- Closes one end of a motor's stator stack and carries the end shield. Datum: shaft axis and the face toward the shield.
- Stack outline: octagon, 254 mm across flats, 324 across bevels, corner radius 19. Panels 3 mm thick wrap it and end flush with the datum face.
- Coils pass through the middle: they reach 108 mm from the axis toward the flats and 131 toward the bevels. The outermost 1 mm is an insulating flange, which lies on the ring at the flats. Wedges 5 mm thick are slid in behind the coils at the bevels.
- Shield: spigot 244 mm across, 4 long; four M10 screws at (±106, ±106), reaching 18 mm in; one 8 mm dowel at (90, 115), needing 12 mm of depth.
- Four 8 mm steel tie rods at (±117, ±93) end 5 mm below the datum face.
- Torque of 210 Nm passes to the shield. The shield must sit true to the pole bore.
- 2,000 a year.

The ring has to join the stack, the wrap and the rods permanently, and still give the shield an accurate seat. Weldable S235 plate does both: it is plasma cut and its edges milled, and the face and seat are cut after welding, when distortion is over.

- It is 25 mm thick. The M10 screws get their 18 mm of thread, and the torque puts only 210 / 0.15 / 4 = 350 N on each.
- The opening is an octagon, 216 mm across flats and 272 across bevels. A round hole clearing the coils at the bevels would cut away the spigot seat; this shape leaves four arcs of it at the flats.
- The seat is 4.5 mm deep for a 4 mm spigot, so the faces meet first.
- The outer edge has a 3 mm chamfer, a groove for the weld to the 3 mm panels. That is its depth below the finished face. The plate is 3 mm thicker until it is welded, so the groove is first cut 6 mm deep; at 3 mm, facing would take the whole weld away.
- Rod holes are 8.1 mm, and the space above each rod end takes a plug weld.

The part in CadQuery (millimetres):

```python
"""End ring, as finished. z = 0 is the face toward the stack; the datum face, toward the shield, is z = 25."""

import math
import cadquery as cq


def four(x, y):
    return [(x, y), (-x, y), (-x, -y), (x, -y)]


def both_sides(half):
    return half + [(x, -y) for x, y in reversed(half)]


def all_round(quarter):
    """The outline whose first quarter is given, symmetric about both axes."""
    return both_sides(quarter + [(-x, y) for x, y in reversed(quarter)])


def octagon(flat, bevel):
    edge = bevel * math.sqrt(2) - flat
    return all_round([(flat, edge), (edge, flat)])


HALF = 130
BEVEL = 165
BEVEL_RADIUS = 22
JACKET = 3
END_RING = 25
WELD_CHAMFER = 3
YOKE = octagon(HALF - JACKET, BEVEL - JACKET)
SPIGOT = 244
SPIGOT_SEAT = 4.5
CORNER = 106  # the shield screws lie on a circle of 300, in line with the holes of the motor's IEC FF300 mounting flange
CORNERS = four(CORNER, CORNER)
ROD_HOLE = 8.1
RODS = four(117, 93)
DOWEL = 8
DOWEL_DEPTH = 12
DOWEL_AT = (90, 115)
YOKE_INSIDE, YOKE_CORNER = 108, 136
RING_OPENING = octagon(YOKE_INSIDE, YOKE_CORNER)


def prism(corners, radius):
    return cq.Workplane("XY").polyline(corners).close().extrude(END_RING).edges("|Z").fillet(radius)


spigot = (
    cq.Workplane("XZ")
    .polyline([
        (0, END_RING - SPIGOT_SEAT),
        (SPIGOT / 2, END_RING - SPIGOT_SEAT),
        (SPIGOT / 2, END_RING - 0.5),
        (SPIGOT / 2 + 0.5, END_RING),
        (0, END_RING),
    ])
    .close()
    .revolve(360, (0, 0, 0), (0, 1, 0))
)

end = (
    prism(YOKE, BEVEL_RADIUS - JACKET)
    .faces(">Z").edges().chamfer(WELD_CHAMFER)
    .cut(prism(RING_OPENING, 10))
    .cut(spigot)
)

result = (
    end.copyWorkplane(cq.Workplane("XY", origin=(0, 0, END_RING)))
    .pushPoints(CORNERS).hole(10)
    .pushPoints(RODS).hole(ROD_HOLE)
    .pushPoints([DOWEL_AT]).hole(DOWEL, DOWEL_DEPTH + 1)
)
```
